Four arm roots of a quadcopter lie on a floor plate and need pressing down from above by one part, which also carries the electronics. From the body's centre, the arms run 42.4 degrees from the cross axis x and begin 36 mm out. Their seats are 12 mm above the floor and end at a step through (47, 0), (54, 50.5) and (22, 64.5), repeated in all four quarters. M4 screws come up at 44 and 56 mm along each arm, M3 screws at (±48.5, ±48) into standoffs, and four more standoffs stand at (±20.5, ±51). Boards mount centrally on 30.5 mm (M3) or 20 mm (M2) squares. Each arm brings 13 N m of bending, shared with the floor plate; yearly need, 3,000.

Everything here lies in one plane, so a flat 3 mm plate of phenolic laminate does the job, and it insulates the boards above. With a 3 mm floor the two mid-planes are 15 mm apart, so each arm pushes on this plate with 13.3 N m/15 mm = 890 N.

The outline follows the steps in the arm roots with a small play, so it nests in them and doesn't add to their height. Eight 5.4 mm holes take press nuts for the M4 screws, which can then be tightened from below with the body closed. Lugs reach out to the standoffs at (±20.5, ±51), and the plate is cut away between them.

The standoff screws there and the board screws are countersunk from below, so their heads lie flush. I rout the plate underside up, which cuts the countersinks and the outline in one set-up. A 28 x 6 mm slot in the middle lets air to the boards.

CAD program (FreeCAD, mm):

```python
"""Clamp plate. Lies in the rebates of the four roots; it carries the eight press nuts, the board screws and the eight standoffs. z = 0 is its underside, which lies on the seats 12 mm above the floor."""

import math
import FreeCAD as App
import Part
from FreeCAD import Vector

CLAMP_T = 3
M2_CLEAR = 2.2
M3_CLEAR = 3.2
M4 = 4
PLAY = 0.3  # between routed edges
ARM_ANGLE = 42.4
REBATE_WAIST, REBATE_CORNER, REBATE_SHOULDER, REBATE_R = (47, 0), (54, 50.5), (22, 64.5), 5  # the clamp plate's ear nests in it
INNER_SCREWS_U = (44, 56)  # outside a speed controller of 56 x 56
CORNER_POST = (48.5, 48)
INNER_POST = (20.5, 51)
STACK_LARGE, STACK_SMALL = 30.5, 20  # square patterns of flight controllers and video transmitters
VENT_L, VENT_W = 28, 6
CLAMP_WAIST_R, CLAMP_CROTCH_Y, CLAMP_CROTCH_W, CLAMP_WEB_R = 60, 43, 14, 10
CLAMP_LUG, CLAMP_LUG_R = 5.5, 5  # round each inner standoff
PRESS_NUT_HOLE = {M4: 5.4}  # shanks of the press nuts
M3_SINK_D = 6.8
M2_SINK_D = 4.8


def turned(x, y, angle):
    a = math.radians(angle)
    return x * math.cos(a) - y * math.sin(a), x * math.sin(a) + y * math.cos(a)


def on_arm(u, v=0):
    """A point of the rear right arm, as x and y."""
    return turned(u, v, ARM_ANGLE)


def at_x(a, b, x):
    """The point at x on the line through a and b."""
    return x, a[1] + (b[1] - a[1]) * (x - a[0]) / (b[0] - a[0])


def at_y(a, b, y):
    return at_x(a[::-1], b[::-1], y)[::-1]


def four(x, y):
    return [(x, y), (-x, y), (-x, -y), (x, -y)]


def on_arms(*stations):
    """The points at these distances on the axes of all four arms."""
    return [point for u in stations for point in four(*on_arm(u))]


def mirrored_x(corners):
    return [(-x, y, r) for x, y, r in reversed(corners)]


def mirrored_y(corners):
    return [(x, -y, r) for x, y, r in reversed(corners)]


def both_sides(corners):
    return corners + mirrored_x([c for c in corners if c[0]])


def both_ends(corners):
    return mirrored_y([c for c in corners if c[1]]) + corners


def outline(corners):
    """A closed outline through corners (x, y, radius), counter-clockwise."""
    points = [Vector(x, y, 0) for x, y, _ in corners]
    arcs = []
    for i, (_, _, radius) in enumerate(corners):
        point = points[i]
        back = (points[i - 1] - point).normalize()
        ahead = (points[(i + 1) % len(points)] - point).normalize()
        half = back.getAngle(ahead) / 2
        reach = radius / math.tan(half)
        middle = point + (back + ahead).normalize() * (radius / math.sin(half) - radius)
        arcs.append((point + back * reach, middle, point + ahead * reach))
    edges = []
    for arc, following in zip(arcs, arcs[1:] + arcs[:1]):
        edges.append(Part.Arc(*arc).toShape())
        edges.append(Part.LineSegment(arc[2], following[0]).toShape())
    return Part.Face(Part.Wire(edges))


def slot(length, width):
    """A slot along y, centred on the origin."""
    r, y = width / 2, (length - width) / 2
    return Part.Face(Part.Wire([
        Part.LineSegment(Vector(r, -y, 0), Vector(r, y, 0)).toShape(),
        Part.Arc(Vector(r, y, 0), Vector(0, y + r, 0), Vector(-r, y, 0)).toShape(),
        Part.LineSegment(Vector(-r, y, 0), Vector(-r, -y, 0)).toShape(),
        Part.Arc(Vector(-r, -y, 0), Vector(0, -y - r, 0), Vector(r, -y, 0)).toShape(),
    ]))


def holes(points, d):
    return [Part.makeCylinder(d / 2, CLAMP_T, Vector(x, y, 0)) for x, y in points]


def sunk_holes(points, d, sink_d):
    """Holes with 90 degree countersinks in the underside."""
    sinks = [Part.makeCone(sink_d / 2, d / 2, (sink_d - d) / 2, Vector(x, y, 0)) for x, y in points]
    return [hole.fuse(sink) for hole, sink in zip(holes(points, d), sinks)]


x, y = INNER_POST
corner, shoulder = ((px - PLAY, py - PLAY / 2) for px, py in (REBATE_CORNER, REBATE_SHOULDER))
ear = [
    (REBATE_WAIST[0] - PLAY, 0, CLAMP_WAIST_R),
    (*corner, REBATE_R),
    (*at_y(corner, shoulder, y + CLAMP_LUG), CLAMP_WEB_R),
    (x - CLAMP_LUG, y + CLAMP_LUG, CLAMP_LUG_R),
    (CLAMP_CROTCH_W / 2, CLAMP_CROTCH_Y, CLAMP_WEB_R),
]
plate = outline(both_sides(both_ends(ear))).extrude(Vector(0, 0, CLAMP_T))
cuts = [slot(VENT_L, VENT_W).extrude(Vector(0, 0, CLAMP_T))]
cuts += holes(on_arms(*INNER_SCREWS_U), PRESS_NUT_HOLE[M4])
cuts += holes(four(*CORNER_POST), M3_CLEAR)
cuts += sunk_holes(four(*INNER_POST), M3_CLEAR, M3_SINK_D)
cuts += sunk_holes(four(STACK_LARGE / 2, STACK_LARGE / 2), M3_CLEAR, M3_SINK_D)
cuts += sunk_holes(four(STACK_SMALL / 2, STACK_SMALL / 2), M2_CLEAR, M2_SINK_D)

result = plate.cut(cuts).removeSplitter()
Part.show(result)
```
